Air cylinder of a vacuum valve, 1,500 a year. Positions run from the joint with the valve body: plus toward the cover, minus into the body.

- Body: four M5 x 60 screws on a 53 mm square, 10 mm engaged.
- Bellows flange, bore 42 mm: to be centred.
- Spring, 31.5 outside, 23.1 inside, seated at +2; 815 N.
- Guide bush: 15.55 mm shank, 12 long, its 21.5 mm shoulder at −15. A 12 x 2 stem seal lies beyond the shank in 2.65 mm.
- First piston: 60 mm bore, stop at +12, 19.9 mm hub reaching +5.5. A 60 x 2 circlip's near face is at +22.
- Second piston: same bore, between +25 and +43.5.
- Cover at +50: 59.9 mm register, 4 high; M3 screws at (28, 17.5) and (−28, −17.5), 6 mm engaged.
- Two M5 air fittings on the back (+y), 8 bar: one feeds the first piston's stop side, one the space beyond its hub.
- Bellows inside and cover space must breathe.
- Width 75 mm at most.

Cylinder, spigot and bush seat must share one axis, so the part is turned from a sawn 65 mm square extrusion of 6063-T6 and anodised for the sliding seals. The screws run through the corners, outside the bore.

The 60 mm cylinder leaves 2.5 mm at the flats: 0.8 × 30 / 2.5 = 9.6 MPa. The thinnest place under pressure is behind the circlip groove, 1.0 mm, or about 25 MPa. A taper at the cylinder's mouth leads the piston rings in.

A 41.95 mm spigot centres the bellows flange. Inside it, a ring pocket takes the spring, round a boss 21.5 mm across. The boss has 3 mm of wall round the pressed bush.

Of the two air drillings, one goes 24 mm deep to reach the hub's bore and the other 15 mm to the cylinder. A 3.5 mm drilling from end to end, with a shallow channel in the joint face, lets the bellows breathe to the cover. Two 2.5 mm drillings meet to lead from there out of the back.

The model, in build123d:

```python
"""Housing. The cover's end is at z = 0 and the joint with the body at z = 50, so z is 50 less the brief's position."""

from build123d import *

SIDE, CORNER_R = 65, 5
HOUSING_H = 50
SEAM_CHAMFER = 0.3
EDGE = 0.5
HALF = SIDE / 2
LIP_BORE = 42
POCKET_D, POCKET_BORE, POCKET_Z = 32.5, 22.5, 48  # the spring's ring pocket
STEM_D = 12
CYLINDER_D, FLOOR_Z, HUB_D, HUB_BORE_Z, HUB_CHAMFER = 60, 38, 20, 47, 2
BUSH_D, SHANK_L, SPIGOT_H, BOSS_D, BOSS_Z = 15.5, 12, 2, 21.5, 65
CLIP_D, CLIP_T, CLIP_GROOVE_W, CLIP_Z = 63, 2, 2.15, 28  # DIN 472 60 x 2
ROD_GROOVE_W = 2.65
RUN = 0.05
SCREW_PITCH = 53
SCREW_CLEAR = 5.5
CORE_D = 4.2
COVER_SCREWS = [(28, 17.5), (-28, -17.5)]
M3 = 3
M3_CORE = 2.5
M3_TAP_L = 7
M3_CORE_L = 8.5
AIR_PORTS = [(0, 45, 24), (20, 36, 15)]  # to the space beyond the hub, and to the first piston's stop side: x, z, depth of the drilling
AIR_THREAD = 5
AIR_TAP_L = 5.5
AIR_CORE_L = 7.5
DUCT_D = 3
VENT_X, VENT_Z, VENT_D = 14, 18, 2.5
VENT, BREATHER = (VENT_X, 29.8), (-19, 29)  # drillings from the cover to the vent and to the bellows
BREATHER_D, CHANNEL_W, CHANNEL_H = 3.5, 4.8, 1
STEM_SEAL_Z = BOSS_Z - SHANK_L - ROD_GROOVE_W
CORNERS = [(x * SCREW_PITCH / 2, y * SCREW_PITCH / 2) for x, y in ((1, 1), (-1, 1), (-1, -1), (1, -1))]
CYLINDER = [(CYLINDER_D + 1.2, 0), (CYLINDER_D, 2), (CYLINDER_D, FLOOR_Z), (HUB_D + 0.8, FLOOR_Z), (HUB_D, FLOOR_Z + 1),
            (HUB_D, HUB_BORE_Z - HUB_CHAMFER), (HUB_D - 2 * HUB_CHAMFER, HUB_BORE_Z), (STEM_D + 0.3, HUB_BORE_Z)]
BUSH_SEAT = [(BUSH_D + 0.8, BOSS_Z), (BUSH_D, BOSS_Z - 1), (BUSH_D, STEM_SEAL_Z), (STEM_D + 0.3, STEM_SEAL_Z)]  # the stem's O-ring lies under the bush
CLIP_GROOVE = [(d, CLIP_Z - CLIP_T + z) for d, z in (  # its unloaded edge leads the first piston's O-ring in
    (CLIP_D, 0), (CLIP_D, CLIP_GROOVE_W), (CYLINDER_D + 1, CLIP_GROOVE_W), (CYLINDER_D, CLIP_GROOVE_W + 1))]
BOSS = [(BOSS_D - 0.6, BOSS_Z), (BOSS_D, BOSS_Z - 0.5), (BOSS_D, HOUSING_H + SPIGOT_H), (LIP_BORE - RUN, HOUSING_H + SPIGOT_H, EDGE), (LIP_BORE - RUN, HOUSING_H)]


def section(corners):
    """The half section that a turned outline encloses."""
    with BuildSketch() as half:
        Polygon(*[(c[0] / 2, c[1]) for c in dict.fromkeys(corners)], align=None)
        for d, z, radius in (c for c in corners if len(c) == 3):
            fillet(half.vertices().sort_by_distance((d / 2, z, 0))[0], radius)
    return Plane.XZ * half.face()


def to_axis(corners, bore=0):
    """The half section between an outline and the axis, or a plain bore."""
    return section([(bore, corners[0][1]), *corners, (bore, corners[-1][1])])


FLIP = Rot(180, 0, 0)
BACK = Plane((0, HALF, 0), x_dir=(-1, 0, 0), z_dir=(0, 1, 0))


def on_back(x, z, out=0):
    """A place on the back face, its z pointing outward."""
    return BACK.location * Pos(-x, z, out)


def inward(place, d):
    """The ends of an air channel that runs from a drilling toward the axis, as far as diameter d."""
    way = Vector(place).normalized()
    return [(end.X, end.Y) for end in (Vector(place) - way, way * d / 2)]


with BuildPart() as housing:
    with BuildSketch():
        RectangleRounded(SIDE, SIDE, CORNER_R)
    extrude(amount=HOUSING_H)
    chamfer(housing.edges().filter_by(Axis.Z, reverse=True), SEAM_CHAMFER)
    revolve(to_axis(BOSS), Axis.Z)
    revolve(to_axis(CYLINDER + BUSH_SEAT[::-1]), Axis.Z, mode=Mode.SUBTRACT)
    revolve(to_axis(CLIP_GROOVE), Axis.Z, mode=Mode.SUBTRACT)
    revolve(to_axis([(POCKET_D, POCKET_Z), (POCKET_D, BOSS_Z)], POCKET_BORE), Axis.Z, mode=Mode.SUBTRACT)
    with Locations(*CORNERS):
        Hole(SCREW_CLEAR / 2)
    with Locations(*COVER_SCREWS), Locations(FLIP):
        CounterBoreHole(M3_CORE / 2, M3 / 2, M3_TAP_L, M3_CORE_L)
    for x, z, depth in AIR_PORTS:
        with Locations(on_back(x, z)):
            CounterBoreHole(CORE_D / 2, AIR_THREAD / 2, AIR_TAP_L, AIR_CORE_L)
            Hole(DUCT_D / 2, depth)
    with Locations(BREATHER):
        Hole(BREATHER_D / 2)
    with Locations(VENT), Locations(FLIP):
        Hole(VENT_D / 2, VENT_Z + 1)
    with Locations(on_back(VENT_X, VENT_Z)):
        Hole(VENT_D / 2, HALF - VENT[1])
    with BuildSketch(Plane.XY.offset(HOUSING_H - CHANNEL_H)):
        SlotArc(Edge.make_line(*inward(BREATHER, POCKET_D)), CHANNEL_W)
    extrude(amount=SPIGOT_H + CHANNEL_H, mode=Mode.SUBTRACT)

result = housing.part
```
